Link between a servo's arm and the clevis on a control surface's horn, in an outdoor model-size aircraft.

Datum is the eye in the servo arm, with x toward the clevis. The arm is 2 mm thick and its eye is 1.65 mm across. The clevis pin lies at x 45. The clevis has an M1.6 thread, 7 mm deep, whose mouth is at x 25. Its centre line runs 2.75 mm to one side of the arm's middle plane.

The arm swings up to 21° each way, and the link must turn freely in the eye without dropping out. The mechanic trims the neutral position at the clevis end.

Air loads push or pull with up to 5.6 N, and a stalled servo with up to 21 N. Each aircraft has four links, so 12,000 a year.

The 1.65 mm eye and the M1.6 thread both suit 1.6 mm round wire, so one bent wire does the whole job with no separate joint at the arm. Stainless steel 304 resists damp and, when soft, takes the tight bends.

A Z-bend hooks into the eye. Its crank is 5.5 mm long, which leaves a straight 2.3 mm between the bends for the 2 mm arm and centres the arm 2.75 mm off the clevis line. A 4 mm tail beyond it keeps the link from dropping out. The bends have a 1.6 mm radius at the wire's centre.

The weakest place is the start of the thread, 23 mm from the pin, with a core of 1.17 mm. The eye's offset of 2.75 mm has shrunk there to 1.4 mm. A stall gives 30 N mm / 0.16 mm³ + 21 N / 1.08 mm² = 207 MPa, about the yield of soft 304, so a jammed surface can bend the rod. Air loads give about 55 MPa.

The straight leg runs to x 30 and enters the clevis by 5 mm. Its last 8 mm are threaded, which leaves room for trimming by 0.35 mm a turn.

The model, in FreeCAD:

```python
"""Pushrod. The Z-bend's crank lies on the y axis, the threaded end toward +x.
The origin is on the clevis's centre line, so the middle of the arm's eye lies at y -2.75."""

import math

import FreeCAD as App
import Part
from FreeCAD import Vector

LINK = 45
WIRE_D = 1.6
CRANK = 5.5
CRANK_BEND = 1.6
CRANK_TAIL = 4
CLEVIS_REACH = 20
CLEVIS_THREAD = 5

start = Vector(-CRANK_TAIL, -CRANK, 0)
end = Vector(LINK - CLEVIS_REACH + CLEVIS_THREAD, 0, 0)

# distance from a bend's corner to the middle of its arc, along x and y
mid = CRANK_BEND * (1 - math.sqrt(0.5))

lower_in = Vector(-CRANK_BEND, -CRANK, 0)
lower_mid = Vector(-mid, -CRANK + mid, 0)
lower_out = Vector(0, -CRANK + CRANK_BEND, 0)
upper_in = Vector(0, -CRANK_BEND, 0)
upper_mid = Vector(mid, -mid, 0)
upper_out = Vector(CRANK_BEND, 0, 0)

path = Part.Wire([
    Part.LineSegment(start, lower_in).toShape(),
    Part.Arc(lower_in, lower_mid, lower_out).toShape(),
    Part.LineSegment(lower_out, upper_in).toShape(),
    Part.Arc(upper_in, upper_mid, upper_out).toShape(),
    Part.LineSegment(upper_out, end).toShape(),
])
profile = Part.Wire([Part.makeCircle(WIRE_D / 2, start, Vector(1, 0, 0))])
pushrod = path.makePipeShell([profile], True, False)

result = pushrod
Part.show(result)
```
